- Job: the fixed core of a stop that ends a tilting flap's travel both ways. A rubber ring on it takes the blow.
- Datum: the face of the MDF cabinet wall.
- Wall: holds an M6 threaded insert, 10 mm in diameter and 10 long, sunk 0.2 mm.
- Rubber ring: 20 outside, 10 bore, 8 mm long; it must be free to turn.
- Screw: M6 × 20 with a 13.6 mm flange. It passes through this part and should use nearly the insert's full length.
- Flap bracket: a slot 21.8 mm wide runs round the ring, and its near face is 2.0 mm off the wall.
- Load: about 700 N across the axis (estimate) when a loaded flap drops shut, centred 6 mm off the wall.
- Eight per cabinet, 80,000 a year. Dry hall.

The screw length sets the height: 20 mm less 10 mm in the wall leaves a 10 mm bush. The barrel is 9.7 mm, so the ring turns freely on it, and the bore is 6.3 mm for the M6 screw.

A blow at 6 mm from the wall tries to tip the bush, so its foot is a 20 mm collar. This bears on sound board round the insert. Levering over the collar's edge, 700 N pulls on the screw with 700 × 6 / 10 = 420 N. The collar is 1.5 mm thick and clears the bracket by 0.5 mm. Between it and the screw's flange there are 8.5 mm for the 8 mm ring.

Bending beside the collar is 700 × 4.5 / 73.7 = 43 MPa, ignoring the screw's help. C10C steel bears that easily. It is cold headed, pierced and zinc plated.

The part in CadQuery (millimetres):

```python
"""Bush. The stop: its screw clamps the collar to the board, and the buffer turns on it."""

import cadquery as cq

COLLAR_D, COLLAR_T, EDGE_R = 20, 1.5, 0.3  # the bush stands on the board with a collar
BUSH_D, BUSH_BORE, BUSH_L = 10, 6.3, 10
RUN = 0.3

result = (
    cq.Workplane("XY")
    .circle(COLLAR_D / 2)
    .extrude(COLLAR_T)
    .faces(">Z")
    .workplane()
    .circle((BUSH_D - RUN) / 2)
    .extrude(BUSH_L - COLLAR_T)
    .edges("%CIRCLE")
    .fillet(EDGE_R)
    .faces(">Z")
    .workplane()
    .hole(BUSH_BORE)
)
```
